Inside a small sealed lamp, light from four LEDs needs gathering forward, and their circuit board needs something to keep it on its seat. The room is a 17 mm bore, 4.7 mm high from the board's face to the glass in front. The board is 16.6 mm across and 0.8 mm thick, and is glued down. The LEDs lie in the middle 8 mm of the board; solder joints and other low parts lie round them and must not be touched, but the outermost rim is free. The lamp is dry inside and gets warm. We need 4,000 a year.

One ring can do both jobs. It is 16.9 mm across and 4.45 mm high, so at nominal sizes it fills the room with 0.25 mm left under the glass. It needs that much: the board may come 0.08 mm too thick, and the glue, the ring's height and the lamp's depth can each take another 0.05 mm, which makes 0.23 mm. With only 0.05 mm left, the ring could hold the glass up to 0.18 mm off its seat and ease the squeeze on its seal. The board can't lift further than 0.25 mm, or 0.43 mm with every size at its other limit, even if its glue lets go.

It stands on a skirt only 0.75 mm thick at the board's rim. Inside the skirt the underside is 1.4 mm up, which clears the joints and keeps the metal off them. An 8.5 mm eye lets the LEDs through, and from there a cone opens at about 51 degrees to the axis, to 15.4 mm at the front. The eye's edge is a 0.3 mm cylinder, because a knife edge would burr.

Turned aluminium suits this: it stands the heat, and the tool leaves the cone bright. In the dry lamp it stays so without a coating. A moulded reflector would need a metallised coating, and a tool for only 4,000 a year.

The model, in build123d:

```python
"""Lamp reflector. A bright cone round the LEDs. Its skirt stands on the board's rim, so that the glass keeps the board on its seat.

Z points toward the glass, and the board's face lies at Z = 150.3.
"""

from build123d import *

LAMP_FLOOR = 149.5
LAMP_FACE = 159
LAMP_GLASS_T = 3
LAMP_ROOM_R = 8.5
LAMP_BOARD_T = 0.8


def half_section(points):
    """A sketch of (radius, z) points, to be revolved about Z; a list among the points is an arc through them."""
    with BuildSketch(Plane.XZ) as section:
        with BuildLine():
            here = points[0]
            for step in [*points[1:], points[0]]:
                if isinstance(step, list):
                    ThreePointArc(here, *step)
                else:
                    Line(here, step)
                here = step[-1] if isinstance(step, list) else step
        make_face()
    return section.sketch


LAMP_LAND = LAMP_FACE - 1 - LAMP_GLASS_T
REFLECTOR_R, REFLECTOR_SKIRT_R, REFLECTOR_EYE_R = LAMP_ROOM_R - 0.05, 7.7, 4.25
REFLECTOR_FOOT, REFLECTOR_ROOF, REFLECTOR_RIM = LAMP_FLOOR + LAMP_BOARD_T, LAMP_FLOOR + LAMP_BOARD_T + 1.4, LAMP_LAND - 0.25  # board, glue, ring and lamp can take up 0.23 of the gap under the glass
REFLECTOR_SECTION = [(REFLECTOR_SKIRT_R, REFLECTOR_FOOT), (REFLECTOR_R, REFLECTOR_FOOT), (REFLECTOR_R, REFLECTOR_RIM), (REFLECTOR_R - 0.75, REFLECTOR_RIM),
                     (REFLECTOR_EYE_R, REFLECTOR_ROOF + 0.3), (REFLECTOR_EYE_R, REFLECTOR_ROOF), (REFLECTOR_SKIRT_R, REFLECTOR_ROOF)]

with BuildPart() as reflector:
    revolve(half_section(REFLECTOR_SECTION), Axis.Z)

result = reflector.part
```
